An upright motor turns a robot's turret through this pinion, which must reach from the motor down to a gear deep in the turret. Distances count down from the motor's face. The motor's shaft is Ø35, ends at 79 mm, has a 10 × 8 × 50 key with its middle at 43 mm, and an M12 thread in its end. A 55 × 80 × 13 ball bearing steadies the pinion from 206 to 219 mm; above it, the column's bore narrows to Ø70. The gear has 147 teeth of module 3, lies from 239 to 269 mm and is 262.5 mm away between centres. The whole drive is lowered through a Ø96 hole. Peak torque is about 80 N m, top speed 2,940 rpm, in semi-fluid grease. Output is 60 robots a year.

Centre distance and module leave no choice of teeth: 2 × 262.5 / 3 − 147 = 28. Their tip circle is 90 mm, which passes the Ø96 hole. At 80 N m the teeth carry 80 / 0.042 = 1.9 kN.

Shaft and teeth are one piece of 16MnCr5, turned, slotted, hobbed, case-hardened, and ground at journal and bore but not on the teeth. One piece avoids a joint beside the teeth.

The keyway is slotted and ends at 71 mm. Against solid steel the tool couldn't run out there, so the bore has a turned recess from 71 to 79 mm. At the full depth that its tolerance allows, 3.5 mm, the keyway's corners reach Ø43.2. So the recess is Ø44, which leaves a wall of 4 mm.

The shaft is Ø52 above the bearing, so that it slides up through the bearing's 55 mm bore, and 5 mm of steel remain over the keyway. The journal is Ø55 and 17 mm long. Its Ø62 shoulder stays 1 mm clear of the ring, so the pinion floats there and the motor's shaft alone sets its height. For that the journal must also slide in the ring. At exactly 55 mm it could bind, as the ring's bore may be up to 0.015 mm under. Even g6, which begins 0.010 mm under, could bind by 0.005 mm. So it is ground to f6, 0.030 to 0.049 mm under, which leaves a play of 0.015 to 0.049 mm.

The Ø35 bore, with its recess, ends on the shaft's end at 79 mm. A long M12 screw comes from below through a 13.5 mm hole and draws the pinion home. Its head sits 54 mm deep in a Ø20 bore.

The part in CadQuery (millimetres):

```python
"""J1 pinion. z points up, and the motor's face lies at z = 655."""

import math
import cadquery as cq


def polar(radius, angle):
    return radius * math.cos(math.radians(angle)), radius * math.sin(math.radians(angle))


EDGE = 0.5
J1_MODULE = 3
J1_PINION_TEETH = 28
FLOAT = 1
FIT = 0.04  # the ground journal is so much under its ring's nominal bore: the middle of f6
BACKLASH, PRESSURE_ANGLE = 0.16, 20  # the shop grinds no teeth, so they keep the backlash that hardening asks for


def flank(module, teeth, backlash):
    """(radius, angle from the tooth's middle) up an involute flank."""
    alpha, pitch = math.radians(PRESSURE_ANGLE), module * teeth / 2
    base = pitch * math.cos(alpha)
    involute = lambda r: math.tan(math.acos(base / r)) - math.acos(base / r)
    low = math.hypot(base, pitch * math.sin(alpha) - module / math.sin(alpha))
    half = (math.pi * module / 2 - backlash / 2) / (2 * pitch) + involute(pitch)
    return [(r, math.degrees(half - involute(r))) for r in (low + (pitch + module - low) * t for t in (0, 0.12, 0.4, 0.7, 1))]


def tooth_gaps(module, teeth, z0, z1):
    """What the hob takes from a blank. A tooth stands on +x."""
    step, root = 360 / teeth, module * (teeth / 2 - 1.25)
    side = [(root + high * module, step / 2 - math.degrees(wide * module / root)) for high, wide in ((0, 0.22), (0.09, 0.39))] + flank(module, teeth, BACKLASH)
    gaps = cq.Workplane("XY", origin=(0, 0, z0)).circle(root + 4 * module).moveTo(*polar(side[0][0], -side[0][1]))
    for k in range(teeth):
        rise = [polar(r, k * step - a) for r, a in side]
        fall = [polar(r, k * step + a) for r, a in reversed(side)]
        following = polar(side[0][0], (k + 1) * step - side[0][1])
        gaps = (
            gaps.spline(rise[1:], includeCurrent=True)
            .lineTo(*fall[0])
            .spline(fall[1:], includeCurrent=True)
            .threePointArc(polar(root, (k + 0.5) * step), following)
        )
    return gaps.close().extrude(z1 - z0)


def tip(module, teeth):
    return module * (teeth + 2)


J1_TEETH_Z = (386, 416)
J1_STEADY, J1_STEADY_Z = (55, 80, 13), 436  # 6911; the pinion floats in it, so that the motor's shaft alone places it
J1_SHAFT_END, J1_TOP = 576, 645
J1_BORE, J1_KEY_WIDE, J1_KEY_DEPTH = 35, 10, 3.3  # DIN 6885, depth in hub
J1_RECESS = (44, J1_SHAFT_END, 584)  # the slotting tool runs out in it

tip_r = tip(J1_MODULE, J1_PINION_TEETH) / 2
journal_r = (J1_STEADY[0] - FIT) / 2
bore_r = J1_BORE / 2

blank = (
    cq.Workplane("XZ")
    .polyline([
        # the bore, upwards
        (10 + EDGE, J1_TEETH_Z[0]),
        (10, J1_TEETH_Z[0] + EDGE),
        (10, 440),
        (13.5 / 2, 440),
        (13.5 / 2, J1_SHAFT_END),
        (J1_RECESS[0] / 2, J1_SHAFT_END),
        (J1_RECESS[0] / 2, J1_RECESS[2]),
        (bore_r, J1_RECESS[2]),
        (bore_r, J1_TOP - EDGE),
        (bore_r + EDGE, J1_TOP),
        # the outside, downwards
        (26 - EDGE, J1_TOP),
        (26, J1_TOP - EDGE),
        (26, J1_STEADY_Z + 16),
        (journal_r - EDGE, J1_STEADY_Z + 16),
        (journal_r, J1_STEADY_Z + 16 - EDGE),
        (journal_r, J1_STEADY_Z - FLOAT),
        (31 - EDGE, J1_STEADY_Z - FLOAT),
        (31, J1_STEADY_Z - FLOAT - EDGE),
        (31, J1_TEETH_Z[1]),
        (tip_r - EDGE, J1_TEETH_Z[1]),
        (tip_r, J1_TEETH_Z[1] - EDGE),
        (tip_r, J1_TEETH_Z[0] + EDGE),
        (tip_r - EDGE, J1_TEETH_Z[0]),
    ])
    .close()
    .revolve(360, (0, 0), (0, 1))
)

keyway = (
    cq.Workplane("XY", origin=(0, 0, J1_RECESS[2]))
    .box(bore_r + J1_KEY_DEPTH, J1_KEY_WIDE, J1_TOP - J1_RECESS[2], centered=(False, True, False))
)

result = blank.cut(keyway).cut(tooth_gaps(J1_MODULE, J1_PINION_TEETH, J1_TEETH_Z[0] - 0.5, J1_TEETH_Z[1] + 0.5))
```
